- Fills the gap between the end of a fixed axle and the welded side rail that holds it.
- Rails: nominally 104 apart, but welding may leave 103 to 105. The axle is 102 long and 19.95 across, with a gap to fill at both ends.
- An M10 bolt passes through the rail into the axle's end and clamps the stack.
- A plastic thrust washer, 44 outside and 20.3 in the bore, sits round the axle's end and runs against this part.
- Lies in corrosive, gritty liquor.
- Must go in sideways while the axle is offered up between the rails.
- Needed: 600 a year.

With the rails 103 to 105 apart, each end needs (103 − 102)/2 = 0.5 to (105 − 102)/2 = 1.5 mm. The nominal piece is therefore 1 thick, and the fitter picks from sheets between those limits. This costs less than machining the welded rails to width.

The outside is 44, the same as the thrust washer, so the washer's whole face has metal behind it and can't dish over the axle's end. The bore is 11, clearance for the M10 bolt.

A flat ring in several thicknesses suits laser cutting: one outline serves every sheet and no tool is needed. It is 316 stainless, because a rusting shim would lose its thickness and loosen the bolt.

The model, in CadQuery:

```python
"""Roller shim."""

import cadquery as cq

CLEAR = {3: 3.4, 4: 4.5, 5: 5.5, 6: 6.6, 8: 9, 10: 11, 12: 13.5, 16: 17.5}
ROLLER_SHIM_T = 1  # at both ends of an axle; shims of 0.5 to 1.5 are picked to suit the welded rails' gap
ROLLER_WASHER_D = 44


def make_sleeve(bore, outside, length):
    return cq.Workplane("XY").circle(outside / 2).circle(bore / 2).extrude(length)


def make_roller_shim():
    return make_sleeve(CLEAR[10], ROLLER_WASHER_D, ROLLER_SHIM_T)


result = make_roller_shim()
```
